Each sprung drive unit of a carrier slides on four upright shafts. I need the seat that joins one shaft to the welded frame: 1600 a year.

With z from the floor, the frame's floor plate is 8 thick with its top at 48, and has a 32 mm hole on the shaft's axis for a bolt head. The shaft's foot is 42 across and must stand at z = 63. Below it is a pilot, 21.94 in diameter and 7 long, with an M12 thread for a bolt from underneath.

A sleeve round the shaft, 64 outside and 45 inside with its edges eased by 1, comes down to the same height as its lower stop. A hard start puts 0.7 kN sideways on each shaft at floor level. The four shafts must stand parallel, or the sleeves will bind.

Parallel shafts can't come from welded pieces alone. The boss is therefore a plain disc of S355, 56 across, laser-cut from 18 mm plate and welded on. It is then faced down to 15 thick, which puts its top at z = 63, and bored together with its fellows on the finished frame.

The bore is 22, for 0.06 of play on the pilot, and 8 deep, so the shaft stands on its foot and not on its pilot. Below it 7 mm remain, with a 13.5 hole, for the bolt to pull against.

At the face, the side load bends with 0.7 kN × 63 mm = 44 Nm. An M12 clamping with 30 kN keeps the 42 mm foot closed up to about 200 Nm.

The diameter of 56 also serves the sleeve: its eased mouth is 47 wide, so it lands on a ring 4.5 wide. It covers the 32 mm floor hole with 12 all round.

CAD program (CadQuery, mm):

```python
"""Shaft boss, as machined. Here z = 0 is its underside, on the floor plate's top, 48 above the floor."""

import cadquery as cq

CLEAR_HOLE = {3: 3.4, 4: 4.5, 5: 5.5, 6: 6.6, 8: 9, 10: 11, 12: 13.5, 16: 17.5}
LEAD_IN = 0.5
PAD_T = 15
BOSS_D = 56
SHAFT_PILOT = 22
SHAFT_PILOT_L = 7
SHAFT_BOLT = 12


def make_shaft_boss():
    return (
        cq.Workplane("XY")
        .circle(BOSS_D / 2)
        .extrude(PAD_T)
        .faces(">Z")
        .workplane()
        .cboreHole(CLEAR_HOLE[SHAFT_BOLT], SHAFT_PILOT, SHAFT_PILOT_L + 1)
        .faces(">Z")
        .edges(cq.selectors.RadiusNthSelector(0))
        .chamfer(LEAD_IN)
    )


result = make_shaft_boss()
```
